A robot-shaped speaker's front half carries the head, guides the keys and meets the rear half on the plane through its axis, where the outline is a barrel of 34.5 mm radius, 24.5 above the desk, with flanks of radius 60 and arms that slope 34°, each with an audio socket 21.5 up and a charging or card slot above. With x leftward and z from the desk, the main board's front face lies 1.2 behind that plane, with holes at (±24, 9) and (±24, 45), and the key board's lies 17.7 ahead, with holes at (-8.5, 28), (8.5, 13) and (16, 27.5), round 6.6 keys at z = 11.5, 21.5 and 31.5, a square 8.6 key at (16.1, 38.4) and a microphone at z = 40.5. The head grips the neck between 57.3 and 60 up, with 100 N down or 4.7 N m forward, its leads pass through the neck's top in a rubber grommet for a 6.2 hole, at x = 4 on the parting plane, a base of radius 27.9 fills the foot, and 100,000 are needed a year, indoors.

Keys, microphone and both boards all face forward, so one straight pull of the mould can form everything. At this volume that means injection-moulded ABS, sprayed white, with walls of 2.

The arm sockets lie on the parting plane, so each half forms part of every opening without slides. The neck is half a flanged spigot; its shoulder carries the head and its flange resists tipping. Half a groove closes round the base.

Four bosses, 4.2 across at the tip, reach back and clamp the main board. They are cored: 2.2 for the first 7, where the screw runs free, then a pilot to 1.7 from the skin, against sink marks. The key board's bosses are cored as deep.

Collars guide the round keys with 0.2 a side and end in a stop face; a slot across each stops turning. The square key has a square collar and two ribs. A 1.0 hole opens into a 1.8 duct for the microphone.

The part in CadQuery (millimetres):

```python
"""Body front."""

import math
import cadquery as cq

FRONT, LEFT, RIGHT = -1, 1, -1
FAR = 80  # beyond every shell
WALL, RIB = 2.0, 1.2
RIB_DRAFT = 0.6  # on ribs, bosses, bores and level faces
SLOPE = math.tan(math.radians(RIB_DRAFT))
FIT, PLAY = 0.2, 0.15  # a side, between mouldings: where they slide or are long, and where they only locate
GROOVE_R = 0.5
LIP, LIP_HIGH = 0.92, 1.4  # stepped joint of the shell halves
PILOT_D = 1.6
BOSS_D = 4.0
WELL_TUBE_D = 6.8
HEAD_DEEP = 50.0
BELLY_R, BELLY_Z, FLANK_R, BODY_LOW, NECK_Z = 34.5, 24.5, 60.0, 0.4, 57.3
ARM_CENTRE, ARM_TILT, ARM_RADII, ARM_ROOT_X = (15.0, 39.4), 34, (44.0, 13.6, 16.9), 22.0
NECK_R, NECK_CONE = 25.2, 5  # the collar under the head; the slope of both flanks of the neck's groove
SPIGOT_R, SPIGOT_FLAT, FLANGE_R, FLANGE_Z, SPIGOT_TOP = 18.5, 17.0, 21.5, 60.0, 62.0  # all round, on both halves
GROMMET_X = 4.0
GROMMET_WAIST = 6.4
BODY_SCREWS = [(x * 24, z) for x in (-1, 1) for z in (9, 45)]
BODY_BOSS_D, BODY_BORE_D, BODY_BORE_DEEP = 4.2, 2.2, 7.0  # their long bosses are cored in two steps
BASE_R = 26.4
BASE_EDGE_R = 27.9
BASE_TOP = 3.4
GROOVE_Z = 1.7
LEDGE_Z = 4.6
JACK_Z, JACK_X, JACK_HOLE_D = 21.5, 48.3, 5.4  # for 3.5 mm audio plugs; JACK_X is the socket's shoulder
CHARGE_AT = 61.5
CHARGE_WINDOW = (8.0, 3.0)
CARD_AT = 68.0
CARD_SLOT = (14.4, 2.2)
CARD_BODY = (14.0, 14.5, 1.8)
KEY_D = 6.6
KEY_TRAVEL = 0.8
KEY_PITCH = 10.0
MODE_Z = 21.5
KEY_Z = {"plus": MODE_Z + KEY_PITCH, "mode": MODE_Z, "minus": MODE_Z - KEY_PITCH}
POWER_AT = (16.1, 38.4)
POWER_SIZE = 8.6
POWER_CORNER = 1.3
KEY_STOP_Y = -29.0
KEY_FLANGE = 1.0
KEY_LUG = 1.8
COLLAR_D, POWER_RELIEF, POWER_TONGUE = 8.9, 0.6, (7.0, 3.4)  # the power key's rim stands back from its stem; a tongue guides it
SWITCH_HIGH = 5.0
SWITCH_TRAVEL = 1.3
SWITCH_PRELOAD = SWITCH_TRAVEL - KEY_TRAVEL  # takes up the tolerances, and keeps the keys from buzzing
MIC_Z, MIC_HOLE_D = 40.5, 1.0
MIC_BOOT = (6.0, 3.4)
MIC_SQUEEZE = 0.3
MIC_DUCT_D = 1.8
BOARD_T = 1.2
MAIN_Y = 2.4
KEY_BOARD_Y = -16.5
KEY_SCREWS = [(-8.5, 28), (8.5, 13), (16, 27.5)]
MAIN_TOP_Y, KEY_TOP_Y = MAIN_Y - BOARD_T, KEY_BOARD_Y - BOARD_T
STEM_Y = KEY_TOP_Y - SWITCH_HIGH + SWITCH_PRELOAD
POWER_RIM_Y = STEM_Y - POWER_RELIEF
POWER_STOP_Y = POWER_RIM_Y - KEY_FLANGE
MIC_DUCT_Y = KEY_TOP_Y - MIC_BOOT[1] + MIC_SQUEEZE


def across(y):
    """The plane at y, seen from the front: its x is x, its y is z."""
    return cq.Workplane("XZ", origin=(0, y, 0))


def post(at, y0, y1, d, draft=RIB_DRAFT):
    """A round post or core pin along y: d across at its tip y0, growing toward its root y1."""
    length = abs(y1 - y0)
    grown = d / 2 + length * math.tan(math.radians(draft))
    plane = cq.Plane((at[0], y0, at[1]), (1, 0, 1), (0, y1 - y0, 0))
    solid = cq.Solid.makeCone(d / 2, grown, length) if draft else cq.Solid.makeCylinder(d / 2, length)
    return cq.Workplane(obj=solid.moved(plane.location))


def drafted(outline, y0, y1, grow=0.0):
    """outline(grow) at y0, widening by the draft toward y1."""
    more = abs(y1 - y0) * SLOPE
    root = outline(grow + more).moved(cq.Location((0, 0, y0 - y1)))
    return across(y0).placeSketch(outline(grow), root).loft(ruled=True)


def oblong(at, wide, high, corner=0.0):
    """The outline of a rib, window or pad, for drafted()."""
    def outline(grow):
        sketch = cq.Sketch().push([at]).rect(wide + 2 * grow, high + 2 * grow).reset()
        return sketch.vertices().fillet(corner + grow).reset() if corner else sketch
    return outline


def storey(low, high, side):
    """All between two heights on one side of the parting; both level faces have draft."""
    return (
        cq.Workplane("YZ")
        .polyline([(0, low), (side * FAR, low + FAR * SLOPE), (side * FAR, high - FAR * SLOPE), (0, high)])
        .close()
        .extrude(FAR, both=True)
    )


def turned(*points):
    """A closed profile of (r, z), revolved about z."""
    return cq.Workplane("YZ").polyline(points).close().revolve(360, (0, 0), (0, 1))


def ellipsoid(x, y, z):
    """A ball stretched to three radii, with its poles and seam out of sight."""
    ball = cq.Workplane("XY").sphere(1).rotate((0, 0, 0), (0, 0, 1), 180).rotate((0, 0, 0), (1, 0, 0), 90)
    stretch = cq.Matrix([[x, 0, 0, 0], [0, y, 0, 0], [0, 0, z, 0], [0, 0, 0, 1]])
    return cq.Workplane(obj=ball.val().transformGeometry(stretch))


def neck_core(play, low, high):
    """The spigot's waist: round, with a flat in front and behind that keeps the head from turning."""
    plane = cq.Workplane("XY", origin=(0, 0, low))
    flats = plane.rect(FAR, 2 * (SPIGOT_FLAT + play)).extrude(high - low)
    return cq.Workplane("XY", origin=(0, 0, low)).circle(SPIGOT_R + play).extrude(high - low).intersect(flats)


def waist_edges(part, play, low, high):
    """The edges that run round the spigot's waist, or round a hole or core so much larger, between two heights."""
    def round_waist(edge):
        at = edge.positionAt(0.5)
        return (
            low < at.z < high
            and abs(edge.tangentAt(0.5).z) < 0.5
            and abs(max(math.hypot(at.x, at.y) - SPIGOT_R, abs(at.y) - SPIGOT_FLAT) - play) < 0.01
        )
    return [edge for edge in part.edges().vals() if round_waist(edge)]


def groove_height(r, share=0.0):
    """The neck's groove at radius r, from its lower flank, the shoulder (share 0), to its upper flank, the flange (share 1)."""
    slope = math.tan(math.radians(NECK_CONE))
    return (1 - share) * (NECK_Z + (NECK_R - r) * slope) + share * (FLANGE_Z - (FLANGE_R - r) * slope)


def groove_flank(share, out, to):
    """All within the radius out between a flank of the neck's groove and the height to."""
    r = SPIGOT_FLAT - WALL - 1
    return turned((0, to), (out, to), (out, groove_height(out, share)), (r, groove_height(r, share)), (0, groove_height(r, share)))


def pilot(at, mouth_y, floor_y):
    """The cored hole for a tapping screw."""
    return post(at, mouth_y, floor_y, PILOT_D + 0.06, -RIB_DRAFT)


def cored(at, mouth_y, side, inside):
    """A pilot that runs on to the wall, so that its boss leaves no sink in the skin."""
    return pilot(at, mouth_y, side * HEAD_DEEP).intersect(inside)


def flank(z, inset=0.0):
    """The barrel's radius and height at z."""
    return BELLY_R - FLANK_R + math.sqrt((FLANK_R - inset) ** 2 - (z - BELLY_Z) ** 2), z


def barrel(inset):
    return (
        cq.Workplane(cq.Plane((0, 0, 0), (-0.6, 0.8, 0), (0.8, 0.6, 0)))
        .moveTo(*flank(-2, inset))
        .threePointArc(flank(BELLY_Z, inset), flank(60, inset))
        .lineTo(0, 60)
        .lineTo(0, -2)
        .close()
        .revolve(360, (0, 0), (0, 1))
    )


def arm(inset):
    """The left arm: the nose of a tilted ellipsoid."""
    return (
        ellipsoid(*(r - inset for r in ARM_RADII))
        .rotate((0, 0, 0), (0, 1, 0), ARM_TILT)
        .translate((ARM_CENTRE[0], 0, ARM_CENTRE[1]))
        .intersect(cq.Workplane("YZ", origin=(ARM_ROOT_X - inset, 0, 0)).rect(3 * FAR, 3 * FAR).extrude(FAR))
    )


def body_form(inset, side):
    """Half of the body's skin with its arms and neck, or of a skin so far inside it."""
    left = arm(inset)
    part = barrel(inset).union(left).union(left.mirror("YZ"))
    if not inset:
        part = part.union(turned((0, NECK_Z - 3), (NECK_R, NECK_Z - 3), (NECK_R, FLANGE_Z), (0, FLANGE_Z)))
    part = part.intersect(groove_flank(0, FAR, -10).translate((0, 0, -inset)))
    part = part.union(neck_core(-inset, NECK_Z - 6, SPIGOT_TOP + 1))  # the spigot and its flange
    if not inset:
        part = part.union(groove_flank(1, FLANGE_R, SPIGOT_TOP + 1))
    part = part.intersect(storey(LEDGE_Z if inset else BODY_LOW, SPIGOT_TOP - inset, side))
    if not inset:
        part = part.newObject(waist_edges(part, 0, NECK_Z, FLANGE_Z)).fillet(GROOVE_R)
    if inset == WALL:  # under the spigot's lid, under the shoulder and on the ledge
        curves = [edge for edge in part.edges().vals() if edge.geomType() != "LINE"]
        shoulder = [e for e in curves if NECK_Z - WALL <= e.positionAt(0.5).z <= groove_height(FLANGE_R) - WALL]
        ledge = [e for e in curves if LEDGE_Z <= e.positionAt(0.5).z <= LEDGE_Z + 1]
        lid = waist_edges(part, -WALL, FLANGE_Z - 1, SPIGOT_TOP)
        part = part.newObject([*lid, *shoulder, *ledge]).fillet(WALL / 2)
    return part


def base_edge(play):
    """The groove that holds the base's tapered edge, as (r, z). The body stands on its upper flank."""
    return [
        (BASE_R + play, GROOVE_Z),
        (BASE_EDGE_R + play, GROOVE_Z + 0.25),
        (BASE_EDGE_R + play, BASE_TOP - 0.25),
        (BASE_R + play, BASE_TOP),
    ]


def port(side, angle, sunk=0.0):
    """A place on an arm's upper side, as x, z and the direction of its normal in degrees from +x."""
    t, tilt = math.radians(angle), math.radians(ARM_TILT)
    u, w = ARM_RADII[0] * math.cos(t), ARM_RADII[2] * math.sin(t)
    out = math.atan2(w / ARM_RADII[2] ** 2, u / ARM_RADII[0] ** 2) - tilt
    x = ARM_CENTRE[0] + u * math.cos(tilt) + w * math.sin(tilt) - sunk * math.cos(out)
    z = ARM_CENTRE[1] - u * math.sin(tilt) + w * math.cos(tilt) - sunk * math.sin(out)
    return side * x, z, math.degrees(out) if side == LEFT else 180 - math.degrees(out)


def body_openings():
    """Ports, the grommet's hole in the spigot and the groove for the base; all lie on the parting."""
    part = turned((0, -30), (BASE_R + PLAY, -30), *base_edge(PLAY), (BASE_R + PLAY, LEDGE_Z + 1), (0, LEDGE_Z + 1))
    for side in (LEFT, RIGHT):
        jack = cq.Workplane("YZ", origin=(side * (JACK_X - 2), 0, JACK_Z)).circle(JACK_HOLE_D / 2).extrude(side * FAR)
        part = part.union(jack)
    for side, angle, size, y in ((LEFT, CHARGE_AT, CHARGE_WINDOW, 0), (RIGHT, CARD_AT, CARD_SLOT, MAIN_TOP_Y - CARD_BODY[2] / 2)):
        x, z, out = port(side, angle, 3.5)
        way = (math.cos(math.radians(out)), 0, math.sin(math.radians(out)))
        window = cq.Sketch().rect(size[1], size[0]).vertices().fillet(0.4).reset()
        part = part.union(cq.Workplane(cq.Plane((x, y, z), (0, 1, 0), way)).placeSketch(window).extrude(FAR))
    grommet = cq.Workplane("XY", origin=(GROMMET_X, 0, SPIGOT_TOP - WALL / 2)).cylinder(2 * WALL, GROMMET_WAIST / 2 - 0.1)
    return part.union(grommet)


def body_lip(inset, inner, deep):
    """The rim's inner part, down both flanks and round the arms, broken at the ports."""
    def section(i):
        belly = across(0).center(BELLY_R - FLANK_R, BELLY_Z).circle(FLANK_R - i).extrude(deep)
        return belly.union(
            across(0).center(*ARM_CENTRE).ellipse(ARM_RADII[0] - i, ARM_RADII[2] - i, -ARM_TILT).extrude(deep)
        )
    return (
        section(inset)
        .cut(section(inner))
        .intersect(across(0).center(ARM_ROOT_X + FAR / 2, 30).rect(FAR, 46).extrude(deep))
        .cut(across(0).center(*port(LEFT, CARD_AT - 1)[:2]).circle(9).extrude(deep))
        .cut(across(0).center(JACK_X + 2, JACK_Z).circle(4.5).extrude(deep))
        .mirror("YZ", union=True)
    )


def body_shell():
    """Wall, ports and lip."""
    return (
        body_form(0, FRONT)
        .cut(body_form(WALL, FRONT))
        .cut(body_openings())
        .cut(body_lip(WALL - LIP - PLAY, WALL + 1, LIP_HIGH + PLAY))
    )


power_outline = oblong(POWER_AT, POWER_SIZE, POWER_SIZE, POWER_CORNER)


def front_openings():
    """Holes for the keys and the microphone, and the microphone's duct."""
    holes = [post((0, z), -BELLY_R - 2, KEY_STOP_Y + 1, KEY_D + 2 * FIT - 0.04) for z in KEY_Z.values()]
    holes.append(drafted(power_outline, -BELLY_R - 2, -18, FIT - 0.08))
    return holes + [
        post((0, MIC_Z), -BELLY_R - 2, MIC_DUCT_Y, MIC_HOLE_D, 0),
        post((0, MIC_Z), WALL - 0.6 - flank(MIC_Z)[0], MIC_DUCT_Y, MIC_DUCT_D),
    ]


def power_guide():
    """The power key's collar, whose inner half stops the flange, and two ribs that bear on the key's tongue."""
    x, z = POWER_AT
    part = drafted(power_outline, POWER_RIM_Y + KEY_TRAVEL, -BELLY_R, FIT + RIB - 0.1)
    part = part.cut(across(POWER_STOP_Y).center(x + FIT - FAR / 2, z).rect(FAR, FAR).extrude(-FAR))
    for way in (-1, 1):
        rib = oblong((x - POWER_SIZE / 2 - KEY_FLANGE - FIT - 1.55, z + way * (POWER_TONGUE[0] / 2 - 1)), 3.0, RIB - 0.2)
        part = part.union(drafted(rib, POWER_RIM_Y + POWER_TONGUE[1] + KEY_TRAVEL, -BELLY_R))
    return part


def make_body_front():
    inside, step = barrel(WALL - 0.3), MAIN_TOP_Y - BODY_BORE_DEEP

    inner = power_guide().union(post((0, MIC_Z), MIC_DUCT_Y, -BELLY_R, BOSS_D))
    room = body_form(WALL / 2, FRONT)
    for at in BODY_SCREWS:
        inner = inner.union(post(at, MAIN_TOP_Y, -BELLY_R, BODY_BOSS_D))
        room = room.union(post(at, MAIN_Y, -1, WELL_TUBE_D, 0))
    for at in KEY_SCREWS:
        inner = inner.union(post(at, KEY_TOP_Y, -BELLY_R, BOSS_D))
    for z in KEY_Z.values():
        inner = inner.union(post((0, z), KEY_STOP_Y, -BELLY_R, COLLAR_D))

    part = body_shell().union(inner.intersect(room))
    for hole in front_openings():
        part = part.cut(hole)
    keyways = (
        across(KEY_STOP_Y)
        .pushPoints([(0, z) for z in KEY_Z.values()])
        .rect(COLLAR_D + 1, RIB + 2 * FIT)
        .extrude(KEY_LUG + FIT)
    )
    part = part.cut(keyways)
    for at in BODY_SCREWS:
        part = part.cut(post(at, step, MAIN_TOP_Y, BODY_BORE_D)).cut(cored(at, step, FRONT, inside))
    for at in KEY_SCREWS:
        part = part.cut(cored(at, KEY_TOP_Y, FRONT, inside))
    return part


result = make_body_front()
```
